Two contactors switch the site's load between generator and mains. We need the conductor that ties their first-phase outputs together and feeds the load cable: 318 A at 400 V, one per set, 40 a year.

Positions are in mm across and up, from the left contactor's terminal:

| Neighbour | Place |
|---|---|
| Left terminal, M10 thread, 30 wide | 0, 0 |
| Right terminal, the same | 300, 0 |
| Insulator with M8 thread | 165, 118 |
| Load cable's connection, M10, 28 mm contact face | 30, 118 |

The cable connects in front, the others behind in one plane. Both contactor bodies end 17 mm below the terminals' centres.

The second phase's conductor lies in the same plane, inside yours. It fills 30 to 270 across and reaches up to 93. Bare parts of different phases need 5.5 mm of air. Plastic posts limit you to −92 and 329 across, and a plastic cover to 148 up. The air in the cabinet may be warm.

Terminals and insulator lie in one plane, so the conductor can be a flat bow, cut in one piece from 5 mm copper. Made from straight bars it would need bolted corners, and each of those is one more joint that can heat up. At 40 a year laser cutting needs no tool. Tin plating keeps the contact faces from oxidising.

The bow is 30 mm wide all round, as wide as the terminals. It carries 318 / (30 × 5) = 2.1 A/mm², and 318 / (19 × 5) = 3.3 A/mm² beside an 11 mm bolt hole.

It goes round the second phase with 15 mm of air at the legs and 10 mm at the top, against the 5.5 mm required. Its top edge stays 15 mm below the cover.

Three 11 mm holes take the M10 bolts of terminals and cable. A 9 mm hole fixes the crosspiece to the insulator, so the load cable's weight doesn't hang on the contactors' terminals alone.

The part in build123d (millimetres):

```python
"""Outer load bar. The left terminal's centre, the brief's 0, 0, lies at x = 145, y = 817 here; the back face is at z = 0."""

from collections import namedtuple
from math import acos, sin, tan
from build123d import *

X, Y, Z = Vector(1, 0, 0), Vector(0, 1, 0), Vector(0, 0, 1)
ADD = Mode.ADD
CUT = Mode.SUBTRACT
CONTACTORS = [(190, 700), (400, 700)]
POLE_PITCH = 45
CLEARANCE = {4: 4.5, 5: 5.5, 6: 6.6, 8: 9, 10: 11, 12: 13.5, 16: 17.5, 20: 22}


def rounded(points, radii, closed):
    """A wire through the points, with its corners rounded."""
    points, edges, marks = [Vector(*p) for p in points], [], []
    for k, (p, r) in enumerate(zip(points, radii)):
        if not r or not closed and k in (0, len(points) - 1):
            marks.append((p, None, p))
            continue
        a, b = (points[k - 1] - p).normalized(), (points[(k + 1) % len(points)] - p).normalized()
        half = acos(a.dot(b)) / 2
        marks.append((p + a * (r / tan(half)), p + (a + b).normalized() * (r / sin(half) - r), p + b * (r / tan(half))))
    for k, (start, middle, end) in enumerate(marks):
        if middle is not None:
            edges.append(Edge.make_three_point_arc(start, middle, end))
        following = marks[(k + 1) % len(marks)][0]
        if (closed or k < len(marks) - 1) and (following - end).length > 1e-6:
            edges.append(Edge.make_line(end, following))
    return Wire(edges)


def outline(points):
    return Face(rounded([p[:2] for p in points], [p[2] if len(p) > 2 else 0 for p in points], True))


def rectangle(us, vs, r=0):
    return [(us[0], vs[0], r), (us[1], vs[0], r), (us[1], vs[1], r), (us[0], vs[1], r)]


def station(axis, at):
    return {"X": Plane.YZ.offset(at), "Y": Plane.XZ.offset(-at), "Z": Plane.XY.offset(at)}[axis]


def prism(axis, span, *sections, mode=ADD):
    """Outlines or faces, extruded along an axis."""
    faces = [station(axis, span[0]) * (s if isinstance(s, Face) else outline(s)) for s in sections]
    extrude(faces, span[1] - span[0], dir={"X": X, "Y": Y, "Z": Z}[axis], mode=mode)


def block(xs, ys, zs, r=0, axis="Z", mode=ADD):
    """A block, with the edges along one axis rounded."""
    span, us, vs = {"X": (xs, ys, zs), "Y": (ys, xs, zs), "Z": (zs, xs, ys)}[axis]
    prism(axis, span, rectangle(us, vs, r), mode=mode)


def disc(d, at=(0, 0), bore=0):
    return Pos(*at) * Face(Wire.make_circle(d / 2), [Wire.make_circle(bore / 2)] if bore else [])


def boss(axis, span, d, *centres, bore=0, mode=ADD):
    """Cylinders or tubes along an axis."""
    prism(axis, span, *[disc(d, c, bore) for c in centres or [(0, 0)]], mode=mode)


def drill(axis, span, d, *centres):
    boss(axis, span, d, *centres, mode=CUT)


POLES = [POLE_PITCH * k for k in (-1, 0, 1)]
BAR_W = 30
BAR_T = 5
CONTACTOR_LUG = 117
LOAD_Y = CONTACTORS[0][1] + CONTACTOR_LUG
LOAD_POST_X = 310
LoadBar = namedtuple("LoadBar", "left right top tap")  # three nested bows join the contactors; the mains contactor's poles are L3, L2, L1
LOAD_BARS = [LoadBar(CONTACTORS[0][0] + x, CONTACTORS[1][0] - x, LOAD_Y + 118 - 40 * k, CONTACTORS[0][0] + x + BAR_W) for k, x in enumerate(POLES)]
bar = LOAD_BARS[0]

half = BAR_W / 2
with BuildPart() as p:
    prism("Z", (0, BAR_T), [(bar.left - half, LOAD_Y - half, 2), (bar.right + half, LOAD_Y - half, 2), (bar.right + half, bar.top + half, 12), (bar.left - half, bar.top + half, 12)])
    block((bar.left + half, bar.right - half), (LOAD_Y - BAR_W, bar.top - half), (0, BAR_T), 5, mode=CUT)
    drill("Z", (0, BAR_T), CLEARANCE[10], (bar.left, LOAD_Y), (bar.right, LOAD_Y), (bar.tap, bar.top))
    drill("Z", (0, BAR_T), CLEARANCE[8], (LOAD_POST_X, bar.top))

result = p.part
```
